This pinion turns freely on a hardened 2 mm pin in a servo, carries a bronze wheel that drives it, and passes 0.06 N m at stall, at up to 5,800 rpm, to a wheel of 52 teeth, module 0.3, at 9.5 mm centres and a ratio of 52:11. Measured up from the bush it runs on, its own wheel lies from 0.2 to 1.0 mm, the driven wheel from 1.3 to 2.6, and the next gear on the same pin begins at 2.85; grease is put in once, for life. Both wheels will be cut to suit the pinion, of which 100,000 a year are wanted.

A hob cannot cut teeth right up against a larger wheel, so pinion and wheel are separate pieces. The 11 teeth are hobbed over the whole 2.65 mm, and the lowest 0.9 mm is turned down to stub teeth 3.5 mm across. The wheel is pressed on there, against the shoulder, and the stub's flanks carry the torque.

The teeth see 0.06 N m / 1.66 mm = 36 N, and the bore slides on the pin at 0.6 m/s. Both ask for a hard surface: 42CrMo4, turned and reamed, then hardened to 50 HRC.

A profile shift of 0.45 is more than the 0.35 that avoids undercut at 11 teeth, and it moves the roots outward. That matters here, because only 0.4 mm of steel is left between the roots and the 2.03 mm bore. The bore has 0.03 mm of play for grease.

The part in FreeCAD (millimetres):

```python
"""First pinion, stub end down. Its lower end is z = 0, which lies 0.1 mm above the bush."""

import math
import FreeCAD as App
import Part
from FreeCAD import Vector

CENTRES_2 = 9.5
STAGE_2 = (0.3, 11, 52, 0.45, CENTRES_2, 0.06)
PRESSURE_ANGLE, PINION_BACKLASH = 20, 0.01  # the wheel takes the rest
WHEEL_1_Z, PINION_1_Z = (24.4, 25.2), (24.3, 26.95)
STUB_1 = (3.5, 3.0)
GEAR_BORE = 2.03
SMALL_CHAMFER = 0.1
RELIEF = 0.2


def polar(radius, degrees):
    return Vector(radius * math.cos(math.radians(degrees)), radius * math.sin(math.radians(degrees)), 0)


def span(heights):
    return heights[1] - heights[0]


def involute(angle):
    return math.tan(angle) - angle


def pinion_of(stage):
    module, teeth, _, shift, _, _ = stage
    return module, teeth, shift, PINION_BACKLASH


def tip_d(gear):
    module, teeth, shift, _ = gear
    return module * (teeth + 2 + 2 * shift)


def half_tooth(gear, radius):
    """Half the angle of an involute tooth at a radius."""
    module, teeth, shift, backlash = gear
    pressure, pitch_r = math.radians(PRESSURE_ANGLE), module * teeth / 2
    here = math.acos(min(1, pitch_r * math.cos(pressure) / radius))
    thickness = module * (math.pi / 2 + 2 * shift * math.tan(pressure)) - backlash
    return math.degrees(thickness / (2 * pitch_r) + involute(pressure) - involute(here))


def all_round(tooth, teeth):
    """The face that one tooth's line gives when it is patterned round the axis."""
    axis = Vector(0, 0, 1)
    return Part.Face(Part.Wire([edge.rotated(Vector(), axis, k * 360 / teeth) for k in range(teeth) for edge in tooth]))


def gear_outline(gear):
    """Involute teeth with rounded roots, the first one on +x."""
    module, teeth, _, _ = gear
    pitch, tip = 360 / teeth, tip_d(gear) / 2
    root = tip - 2.25 * module
    foot = root + 0.3 * module
    flank = (foot, (foot + tip) / 2, tip)
    rising, falling = ([polar(r, side * half_tooth(gear, r)) for r in flank] for side in (-1, 1))
    tooth = [
        Part.Arc(*rising).toShape(),
        Part.Arc(rising[-1], Vector(tip, 0, 0), falling[-1]).toShape(),
        Part.Arc(*falling[::-1]).toShape(),
        Part.Arc(falling[0], polar(root, pitch / 2), polar(foot, pitch - half_tooth(gear, foot))).toShape(),
    ]
    return all_round(tooth, teeth)


def half_section(points):
    """The half section of a round piece, from (diameter, height) corners.

    It lies on -x, so that the seam of the round piece falls between two teeth.
    """
    corners = [Vector(-d / 2, 0, z) for d, z in points]
    return Part.Face(Part.makePolygon(corners + corners[:1]))


STUB_1_L = WHEEL_1_Z[1] - PINION_1_Z[0]
gear = pinion_of(STAGE_2)
length = span(PINION_1_Z)
bore = GEAR_BORE
stub_d = STUB_1[0]
stub_l = STUB_1_L

part = gear_outline(gear).extrude(Vector(0, 0, length))

outside = tip_d(gear) + 1
waste = [(stub_d - 2 * SMALL_CHAMFER, 0), (outside, 0), (outside, stub_l), (stub_d, stub_l), (stub_d, RELIEF)]
part = part.cut(half_section(waste).revolve(Vector(0, 0, 0), Vector(0, 0, 1), 360))

part = part.cut(Part.makeCylinder(bore / 2, length))

result = part
Part.show(result)
```
